- Job: side plate of a folding knife's handle. One lies on each side of a 2.8 mm channel for blade and spring, and ties the hinge to the spring's pins.
- Datum: hinge centre; x forward, back toward -y, mm.
- Outline, shared with the wooden grip glued outside: back y = -11.5 from x = 10 to -24, then R150 curving toward +y to the butt at x = -95. Front: (10, -11.5) to (12, 5.5). Belly: an arc from there to (-40, 7.7), where it runs along x; R95 through 20 degrees toward +y; straight to the butt.
- Hinge barrel at (0, 0): ends 3.97 mm (must slide) on one side and 4.04 mm (must grip) on the other, reaching 1.5 mm out from the channel.
- Pins, 2.5 mm: (-50, -3.4) and (-86, 8.2).
- Load: 305 N along the handle between front pin and barrel.
- Mass: 18 g at most.
- Sweat, juice, rinsing.
- 1,200 a year; no tool above 500 euros.

The liner has to carry load between three holes without rusting, and stay light. I use 1 mm stainless 304 sheet. The front pin bears with 305 / (1 x 2.5) = 122 MPa, which annealed 304 carries. The area is about 1,840 mm², so the piece weighs 14.5 g; 1.5 mm sheet would weigh 22 g and miss the limit.

A blanking die is ruled out by the tool limit. The sheet is laser-cut with small holes, the holes are reamed in a jig, and the rim is milled from them so that it matches the grip.

One 4 mm H7 hole serves both ends of the barrel: the 3.97 mm end slides in it and the 4.04 mm end presses in. The same part therefore fits both sides. The pin holes are 2.53 mm, close enough to locate the layers on the pins. The two butt corners are rounded to 1 mm, as they would otherwise be sharp in the hand.

The model, in OpenSCAD:

```openscad
// Liner.

$fn = 96;

liner_t = 1;
back_y = -11.5;
bend_x = -24;
back_r = 150;
butt_x = -95;
nose_back = [10, back_y];
nose_belly = [12, 5.5];
waist = [-40, 7.7];
waist_r = 95;
waist_angle = 20;
butt_round = 1;
centre_pin_x = -50;
rear_pin_x = -86;
pin_inset = 5.7;
pin_hole_d = 2.53;
spigot_d = 4;

arc_steps = 32;
eps = 0.01;

// The point at x on the handle's back, or on a line that runs so far inside it.
function back(x, inside = 0) =
    let (run = max(bend_x - x, 0))
    [x, back_y + back_r - sqrt(pow(back_r - inside, 2) - pow(run, 2))];

// The point on the belly's hollow, so many degrees round from the waist.
function hollow(angle) =
    [waist.x - waist_r * sin(angle), waist.y + waist_r * (1 - cos(angle))];

// Points on an arc, both ends included.
function arc(centre, r, from, to) = [
    for (i = [0 : arc_steps])
        let (a = from + (to - from) * i / arc_steps)
        centre + r * [cos(a), sin(a)]
];

pins = [back(centre_pin_x, pin_inset), back(rear_pin_x, pin_inset)];

hollow_end = hollow(waist_angle);
butt_belly = [
    butt_x,
    hollow_end.y + (hollow_end.x - butt_x) * tan(waist_angle)
];

// The belly's bulge leaves the waist level and ends at the nose.
bulge = nose_belly - waist;
bulge_r = (bulge * bulge) / (-2 * bulge.y);
bulge_angle = asin(bulge.x / bulge_r);

// Centres of the butt's rounded corners, and the back's sweep up to its corner.
belly_corner = [
    butt_x + butt_round,
    butt_belly.y - butt_round * (tan(waist_angle) + 1 / cos(waist_angle))
];
back_corner = back(butt_x + butt_round, butt_round);
back_angle = asin((bend_x - back_corner.x) / (back_r - butt_round));

module outline() {
    polygon(concat(
        arc(belly_corner, butt_round, 180, 90 - waist_angle),
        [for (i = [0 : arc_steps - 1]) hollow(waist_angle * (1 - i / arc_steps))],
        arc(waist - [0, bulge_r], bulge_r, 90, 90 - bulge_angle),
        [nose_back],
        [for (i = [0 : arc_steps - 1])
            back(bend_x - back_r * sin(back_angle * i / arc_steps))],
        arc(back_corner, butt_round, 270 - back_angle, 180)
    ));
}

module hole(d) {
    translate([0, 0, -eps])
        cylinder(d = d, h = liner_t + 2 * eps);
}

difference() {
    linear_extrude(liner_t)
        outline();

    hole(spigot_d);
    for (p = pins)
        translate(p)
            hole(pin_hole_d);
}
```
